Design the last gear of a servo, turning in two 5 x 8 x 2 mm ball bearings. Heights count up the axis from the lower bearing's underside; the upper bearing starts at 14.5.

- Driver: 10 teeth, module 0.3, 20 degrees, shift +0.5, tip 3.85 mm, at 10.8 to 14.3, on a pin 5.5 mm away. Ratio 2.6.
- Two 8.15 mm wheels on that pin, at 6 to 7 and 8.8 to 10.8.
- Stops at ±90 degrees: a deck pocket from 3.0 to 6.5, radius 3.8 mm, with a straight wall 1.3 mm from the axis toward the pin. Deck hole below: 5.2 mm.
- Brass shaft pressed in from above, shoulder at 16.8: shank 4.01 mm for 2 mm, then a 3.45 mm hexagon for 2.2 mm.
- Sensor coupler in the lower end: 3.54 x 1.8 mm, key 1.54 mm wide and 1 mm high, pointing away from the pin at mid-travel.
- Chamber around the wheel: 8.65 mm at its narrowest.

Stall is 0.45 N m with 45 N sideways at 19.2. Yearly need: 100,000.

At stall the teeth carry 0.45 N m / 3.9 mm = 115 N, so the gear is 16MnCr5, hobbed and case-hardened at the wheel. It has 26 teeth, a 3 mm face and an 8.3 mm tip, 0.17 mm clear of the chamber.

The wheels on the pin reach within 1.43 mm of this axis. A waist of 2.6 mm leaves 0.12 mm. The stop tab is as wide as the waist, reaches 3.5 mm out and runs up to the wheel, so one milled shape makes both. Its flank meets the pocket's wall squarely at 90 degrees.

Both journals are ground to 4.99 mm. A 5.7 mm collar faces the upper bearing's inner ring with 0.1 mm of play.

The upper socket is 4 mm round in the journal and a broached 3.4 mm hexagon in the wheel, with room for chips below. The lower end has a 3.5 mm socket, 1.9 mm deep, and one 1.5 mm notch for the coupler's key.

The part in build123d (millimetres):

```python
"""Output gear. Z counts from the servo's bottom face, so the lower bearing's underside, the brief's zero, is at 17. The driver's pin is on -x."""

import math
from collections import namedtuple
from build123d import *

HEIGHT = 34.5
EDGE, LEAD_IN = 0.1, 0.3
MODULE, PRESSURE_ANGLE = 0.3, 20  # as the driver's
Teeth = namedtuple("Teeth", "count shift tip backlash")
OUTPUT_TEETH = Teeth(26, -0.15, 8.3, 0.04)
OUTPUT_WHEEL_Z, OUTPUT_FACE = 28.2, 3.0
SEAT_CHAMFER = 0.15
BEARING_W = 2
JOURNAL_D = 4.99
UPPER_BEARING_Z = 31.5
LOWER_BEARING_Z = 17
SPLINE_Z = HEIGHT - 0.7
SHANK_D = 4.0
SHANK_L = 4.2
SOCKET_DEPTH = 4.8
HEX_AF = 3.4
HEX_DRILL_D = 3.3
HEX_DEPTH = SHANK_L + EDGE
COLLAR_D, WAIST_D, END_PLAY = 5.7, 2.6, 0.1
JOURNAL_Z = LOWER_BEARING_Z - LEAD_IN
JOURNAL_TOP = LOWER_BEARING_Z + BEARING_W + LEAD_IN
STOP_TAB_R, STOP_POCKET_R, STOP_FLOOR_Z = 3.5, 3.8, 20
STOP_TAB_Z, COLLAR_TOP = STOP_FLOOR_Z + END_PLAY, UPPER_BEARING_Z - END_PLAY
COUPLER_D = 3.5
COUPLER_DEPTH = 1.9
KEY_W = 1.5
KEY_H = 1.0
UP = (Align.CENTER, Align.CENTER, Align.MIN)


def level(z):
    return Plane.XY.offset(z)


def polar(r, angle):
    return r * math.cos(angle), r * math.sin(angle)


def toothed(teeth):
    """An involute gear's outline, with a tooth on +x."""
    pressure = math.radians(PRESSURE_ANGLE)
    base, root, tip = MODULE * teeth.count * math.cos(pressure) / 2, MODULE * (teeth.count / 2 - 1.25 + teeth.shift), teeth.tip / 2
    thickness = MODULE * (math.pi / 2 + 2 * teeth.shift * math.tan(pressure)) - teeth.backlash
    pitch, start = 2 * math.pi / teeth.count, max(base, root)

    def half_angle(r):
        roll = math.acos(min(base / r, 1))
        return thickness / (MODULE * teeth.count) + math.tan(pressure) - pressure - math.tan(roll) + roll

    radii = [start + (tip - start) * (k / 4) ** 1.5 for k in range(5)]
    with BuildSketch() as outline:
        with BuildLine():
            for k in range(teeth.count):
                middle = k * pitch
                for side in (-1, 1):
                    Spline(*[polar(r, middle + side * half_angle(r)) for r in radii])
                    if root < start:
                        Line(*[polar(r, middle + side * half_angle(start)) for r in (root, start)])
                ThreePointArc(*[polar(tip, middle + side * half_angle(tip)) for side in (-1, 0, 1)])
                ThreePointArc(*[polar(root, middle + a) for a in (half_angle(start), pitch / 2, pitch - half_angle(start))])
        make_face()
    return outline.sketch


# The last wheel, case-hardened, in one piece with both ground journals, the stop tab and the waist that clears the wheels on the driver's pin
with BuildPart() as gear:
    with Locations((0, 0, JOURNAL_Z)):
        Cylinder(JOURNAL_D / 2, STOP_TAB_Z - JOURNAL_Z, align=UP)
    chamfer(gear.edges().group_by(Axis.Z)[0], LEAD_IN)
    with Locations((0, 0, STOP_TAB_Z)):
        Cylinder(STOP_TAB_R, OUTPUT_WHEEL_Z - STOP_TAB_Z, align=UP)
    with BuildSketch(level(JOURNAL_TOP)):
        Circle(STOP_POCKET_R)
        Circle(WAIST_D / 2, mode=Mode.SUBTRACT)
        Rectangle(STOP_POCKET_R, WAIST_D, align=(Align.MIN, Align.CENTER), mode=Mode.SUBTRACT)
    extrude(amount=OUTPUT_WHEEL_Z - JOURNAL_TOP, mode=Mode.SUBTRACT)
    with BuildSketch(level(OUTPUT_WHEEL_Z)):
        add(toothed(OUTPUT_TEETH))
    extrude(amount=OUTPUT_FACE)
    with Locations((0, 0, OUTPUT_WHEEL_Z + OUTPUT_FACE)):
        Cylinder(COLLAR_D / 2, COLLAR_TOP - OUTPUT_WHEEL_Z - OUTPUT_FACE, align=UP)
        Cylinder(JOURNAL_D / 2, SPLINE_Z - OUTPUT_WHEEL_Z - OUTPUT_FACE, align=UP)
    chamfer(gear.edges().group_by(Axis.Z)[-1], SEAT_CHAMFER)
    # Socket of the brass shaft, whose shoulder is at SPLINE_Z: round in the journal, a hexagon in the wheel, and room for the broach's chips below
    with Locations((0, 0, SPLINE_Z)):
        CounterSinkHole(SHANK_D / 2, SHANK_D / 2 + SEAT_CHAMFER, SPLINE_Z - OUTPUT_WHEEL_Z - OUTPUT_FACE, 90)
        Hole(HEX_DRILL_D / 2, SOCKET_DEPTH)
    with BuildSketch(level(SPLINE_Z)):
        RegularPolygon(HEX_AF / 2, 6, major_radius=False)
    extrude(amount=-HEX_DEPTH, mode=Mode.SUBTRACT)
    # Socket of the coupler, and the notch for its key
    with Locations((0, 0, JOURNAL_Z)):
        Cylinder(COUPLER_D / 2, COUPLER_DEPTH, align=UP, mode=Mode.SUBTRACT)
        Cone(COUPLER_D / 2 + SEAT_CHAMFER, COUPLER_D / 2, SEAT_CHAMFER, align=UP, mode=Mode.SUBTRACT)
        Box(JOURNAL_D, KEY_W, KEY_H + END_PLAY, align=(Align.MIN, Align.CENTER, Align.MIN), mode=Mode.SUBTRACT)

result = gear.part
```
